A pallet shuttle has an upright web near each end, between a sill and a cap (8 mm plates, 58 wide, 104 apart) and two side walls 878 apart. x runs from the middle, h from the sill's top.

- Carry two shaft bearings, 52 outside, with snap rings, at x = 100 and -40, h = 44; about 5 kN each.
- Let a 25 shaft pass with its 8 mm key in, 15.5 high from the axis: x = 32, h = 36.
- Hold a hanger by three M8 screws: x = 4, 32, 60, h = 76.
- Hold a reducer's arm against turning: tongue 39.8 wide, underside at h = 94, above either bearing.
- Take M8 x 1 switches at x = 157, h = 42 and x = -157, h = 60, and a 16 mm grommet at x = -100, h = 44.
- Clear wheel housings, 72 across, that stand 2 mm out of the side walls at h = 46.
- The frame can't be bored once welded.
- 400 a year.

Every hole has to be right before welding, so this is one flat S355 plate, cut by laser and then bored and tapped on its back. At 10 mm thick, each bearing presses on its seat, 9 mm long between the lead-ins, with 5,000 / (52 x 9) = 10.7 MPa, and the M8 screws get 10 mm of thread.

Five 30 mm tabs on the upper and lower edges locate it in sill and cap. They reach 6 mm into the 8 mm plates, which leaves 2 mm to fill with a plug weld.

The passing shaft with its key sweeps a 32 mm circle; a 36 mm hole leaves 2 mm all round. Between that hole and the bearing seats 24 and 28 mm of plate remain. Open notches in the top edge, 40 wide, take the arm's tongue over either shaft, so the same plate serves both ends. The side edges are cut back 6 mm over a height of 76 to clear the wheel housings. The bearing seats have 0.5 mm lead-ins.

The model, in CadQuery:

```python
"""Bulkhead, drawn flat: y is the height above the ground, and the sill's top, where h = 0, lies at y = 46."""

import cadquery as cq

LEAD_IN = 0.5  # chamfer on both ends of the bearing seats
DECK = 160
SHEET = 2
UNDER_DECK = DECK - SHEET
WALL = 10
WALL_IN = 439
FLOOR_TOP = 38
FLANGE = 8
SILL_TOP, CAP_UNDER = FLOOR_TOP + FLANGE, UNDER_DECK - FLANGE
TAB = 30
BULKHEAD_TABS = (-410, -170, 0, 170, 410)
TRUNK_HOLE = (-100, 90)
GROMMETS = {"Small grommet": (16, 12)}  # hole and bore
SHAFT_WAY = 36  # a hole that a shaft passes with its key in
LANE_Z = 92
SHAFT_Z = 90
AISLE_SHAFT_X = 32
AISLE_Z = 82
BEARING = 52  # 6205-NR: outside
HOUSING_BORE = 72
HANGER_SCREW_Z = 122
HANGER_SCREW_PITCH = 28
CAMS = {"track": 100, "lift": -40}  # the shaft's x
REDUCERS = {"cam": 100}  # cube
ARM_TONGUE = 40
SWITCH = 8
TRACK_SWITCH_X = 157
SWITCH_Z = {1: 88, -1: 106}  # heights of the right switch and of the left one

ARM_Z = SHAFT_Z + REDUCERS["cam"] / 2


def hanger_screws(x=0, z=0):
    return [(x + k * HANGER_SCREW_PITCH, z) for k in (-1, 0, 1)]


def make_bulkhead():
    plate = (
        cq.Workplane("XY", origin=(0, (SILL_TOP + CAP_UNDER) / 2, 0))
        .rect(2 * WALL_IN, CAP_UNDER - SILL_TOP)
        .extrude(WALL)
        .pushPoints([(x, 0) for x in BULKHEAD_TABS])
        .rect(TAB, UNDER_DECK - FLOOR_TOP - 4)  # the tabs end 2 short, for plug welds
        .extrude(WALL)
    )
    notches = (
        cq.Workplane("XY")
        .pushPoints([(-WALL_IN, LANE_Z), (WALL_IN, LANE_Z)])
        .rect(12, HOUSING_BORE + 4)
        .extrude(WALL)
        .edges("|Z")
        .fillet(4)
    )  # clears the outer wheels' housings
    arm_slots = (
        cq.Workplane("XY")
        .pushPoints([(x, (ARM_Z - 1 + CAP_UNDER) / 2) for x in CAMS.values()])
        .rect(ARM_TONGUE, CAP_UNDER - ARM_Z + 1)
        .extrude(WALL)
    )  # takes a torque arm
    return (
        plate.cut(notches)
        .cut(arm_slots)
        .faces(">Z")
        .workplane(origin=(0, 0, 0))
        .pushPoints([(x, SHAFT_Z) for x in CAMS.values()])
        .hole(BEARING)
        .pushPoints([(AISLE_SHAFT_X, AISLE_Z)])
        .hole(SHAFT_WAY)
        .pushPoints(hanger_screws(AISLE_SHAFT_X, HANGER_SCREW_Z))
        .hole(8)
        .pushPoints([TRUNK_HOLE])
        .hole(GROMMETS["Small grommet"][0])
        .pushPoints([(side * TRACK_SWITCH_X, z) for side, z in SWITCH_Z.items()])
        .hole(SWITCH)
        .edges("%CIRCLE")
        .edges(cq.selectors.RadiusNthSelector(-1))
        .chamfer(LEAD_IN)
    )


result = make_bulkhead()
```
